The melter's sheet steel door turns on two pins, one at the top and one at the bottom. Each pin is a shoulder screw with an M6 thread, and needs something inside the cabinet to screw into.

The pins' axis lies 9 mm behind the inner face of the 2 mm front sheet. Each screw's shoulder is 5 mm long and passes through the door's flange; your part starts where the shoulder ends, 1.5 mm beyond the door opening's edge at the top and 0.7 mm at the bottom. The front sheet there is flat and can be used for support.

The door weighs about 2 kg and hangs on the upper pin. Allow for somebody leaning on its open edge with 200 N: about 220 N down on the upper pin, and 140 N sideways on each. Two per machine, 120 a year.

A small block welded edge-on to the front sheet puts a thread where the pin needs it. I cut it from 6 mm S235 by laser, 24 mm wide and 20 mm deep, then tap it M6 right through. Six millimetres gives the screw one diameter of thread.

The hole is 9 mm from the welded edge, on the pins' axis. With 220 N pulling down, bending at that edge is 2 N m. With the door open, the 140 N on the upper pin pulls outward about 7 mm below the lug's middle and adds 1 N m, so the 24 x 6 mm section sees about 21 MPa. The width is there for the weld, which also takes the sideways pull.

The 2 mm front sheet is the weak spot. If only the 24 mm behind the weld carried those 3 N m, it would see about 190 MPa, which is near yield for soft sheet steel. The sheet round it helps, but I have no figure for how much. So hang 20 kg on the open door's edge of the first cabinet; if the sheet stays bent, the lug must be 40 mm wide, which brings the same sum down to about 110 MPa.

The two inner corners are rounded to 6 mm, because hands reach past them into the cabinet. The hole is on the centre line and the outline symmetrical, so the same piece serves top and bottom either way up.

The part in CadQuery (millimetres):

```python
"""Hinge lug. y counts from the front sheet's outer face: the welded edge is at y = 2, the hole at y = 11."""

import cadquery as cq

CABINET_T = 2
HINGE_IN = 11
LUG = (24, 20, 6)
LUG_HOLE_D = 6
CORNER_R = 6

lug = (
    cq.Workplane("XY", origin=(0, CABINET_T, 0))
    .box(*LUG, centered=(True, False, False))
    .edges("|Z and >Y")
    .fillet(CORNER_R)
)

hole = cq.Workplane("XY", origin=(0, HINGE_IN, 0)).circle(LUG_HOLE_D / 2).extrude(LUG[2])

result = lug.cut(hole)
```
